- Supports the passive side of a robot's fork joint, opposite the servo's horn; used at elbow and wrist.
- Datum: floor of the round pocket in the fork's cheek, z = 0; mm.
- Cheek: printed nylon, pocket 20.2 across and 1 deep. M2 screws come through it on a 14 circle, four at 90°.
- Servo case: its rear face turns opposite this part, at z = 5 in the elbow and z = 8 in the wrist, where a 7.2 shoulder reaches z = 5. A 5.97 stub stands out of it to z = 1.5.
- A ball bearing, 6 x 10 x 3, runs on the stub.
- The fork's width varies by a few tenths, and the joint must not bind.
- Load: about 25 N across the axis, no torque.
- 600 a year.

With 5 mm between cheek and case at the elbow, the disc is 4.5 mm thick and keeps 0.5 mm of air. At 20 mm across it drops into the pocket, which centres it.

The screws come from the cheek's side, so the disc itself needs threads. Four M2 threads through 4.5 mm of aluminium hold well at this size. It is turned from 6061 bar, then drilled and tapped in a jig.

The bearing's outer ring is bonded in a 10.03 mm seat, 3 mm deep and open toward the servo. Behind it 1.5 mm of metal remains, with a 9 mm bore that backs the outer ring only and leaves the inner ring and stub free.

The inner ring is free to slide on the stub. That takes up the fork's tolerance, so screwing the cheek home puts no axial load on the servo.

CAD program (CadQuery, mm):

```python
"""Idler disc."""

import cadquery as cq

CHAMFER = 0.3
SLIP = 0.03  # thin bearing rings bear no press fit: they slip on, and in aluminium are bonded with a releasable retaining compound
HORN_T = 4.5
HORN_D, HORN_CIRCLE, HORN_THREAD = 20, 14, 2
BEARING_OUTSIDE, BEARING_WIDTH = 10, 3
IDLER_BORE = 9

IDLER_SEAT = [((BEARING_OUTSIDE + 0.4) / 2, HORN_T), ((BEARING_OUTSIDE + SLIP) / 2, HORN_T - 0.2),
              ((BEARING_OUTSIDE + SLIP) / 2, HORN_T - BEARING_WIDTH), (IDLER_BORE / 2, HORN_T - BEARING_WIDTH)]

disc = (
    cq.Workplane("XZ")
    .polyline([*IDLER_SEAT, (IDLER_BORE / 2, 0), (HORN_D / 2 - CHAMFER, 0), (HORN_D / 2, CHAMFER),
               (HORN_D / 2, HORN_T - CHAMFER), (HORN_D / 2 - CHAMFER, HORN_T)])
    .close()
    .revolve(360, (0, 0, 0), (0, 1, 0))
)
threads = cq.Workplane("XY").polarArray(HORN_CIRCLE / 2, 0, 360, 4).circle(HORN_THREAD / 2).extrude(HORN_T)

result = disc.cut(threads)
```
